- The fixed face that a friction disc is pressed against in a servo motor's holding brake.
- Datum: the rubbing face, z = 0, shaft axis; z runs away from the disc.
- Disc: rubs on a ring 20 to 26.6 mm across. Its collar, 18.8 mm across, stands 1.6 mm past the rubbing face and turns.
- Three spacers, 3.4 mm across, bear on the rubbing face at radius 15.25, at 90, 210 and 330°. M2 countersunk screws with 4.48 mm heads pass through them from the far side.
- The motor's body begins at z = 2.4 outside radius 17.7, and at z = 3.0 inside it.
- The housing round it is bored 36 mm.
- Load: 70 N of spring force and 0.65 N m.
- The air is not sealed off; the face may rest for weeks under pressure.
- One brake each in 5,000 motors a year.

With 2.4 mm of room at its rim, the plate is 2.3 mm thick, and the screw heads sink flush. Their 90° countersinks are 1.1 mm deep and leave about as much steel under them.

It is a flat ring, so it is stamped from DC01 strip, then drilled and countersunk in a jig. Both faces are ground, because the rubbing face and the spacers' seats must share one plane for an even brake gap. Nickel plating stops rust from bonding the disc to the plate during a long rest, and resists scoring.

The 20 mm bore clears the turning collar by 0.6 mm and matches the inner edge of the rubbing ring. The outside is 35.6 mm, which drops into the 36 mm housing and leaves 0.3 mm of rim outside the screw heads. The 2.2 mm screw holes stay 0.85 mm outside the rubbing ring.

The model, in CadQuery:

```python
"""Brake plate. Here z = 0 is the countersunk face and z runs toward the disc, so the brief's rubbing face is at z = 2.3."""

from math import cos, radians, sin
import cadquery as cq

BRAKE_PLATE_T = 2.3
BRAKE_PLATE_D = 35.6
LINING_BORE = 20
BRAKE_R = 15.25
BRAKE_SCREW_ANGLES = (90, 210, 330)
BRAKE_SCREW_HEAD = 4.48
M2_HOLE = 2.2


def polar(radius, angle):
    return radius * cos(radians(angle)), radius * sin(radians(angle))


def ring_of(radius, angles):
    return [polar(radius, angle) for angle in angles]


BRAKE_SCREW_AT = ring_of(BRAKE_R, BRAKE_SCREW_ANGLES)

plate = (
    cq.Workplane("XY")
    .circle(BRAKE_PLATE_D / 2)
    .circle(LINING_BORE / 2)
    .extrude(BRAKE_PLATE_T)
    # "YX" looks along -Z, with its local x along Y
    .copyWorkplane(cq.Workplane("YX"))
    .pushPoints([(y, x) for x, y in BRAKE_SCREW_AT])
    .cskHole(M2_HOLE, BRAKE_SCREW_HEAD, 90)
)

result = plate
```
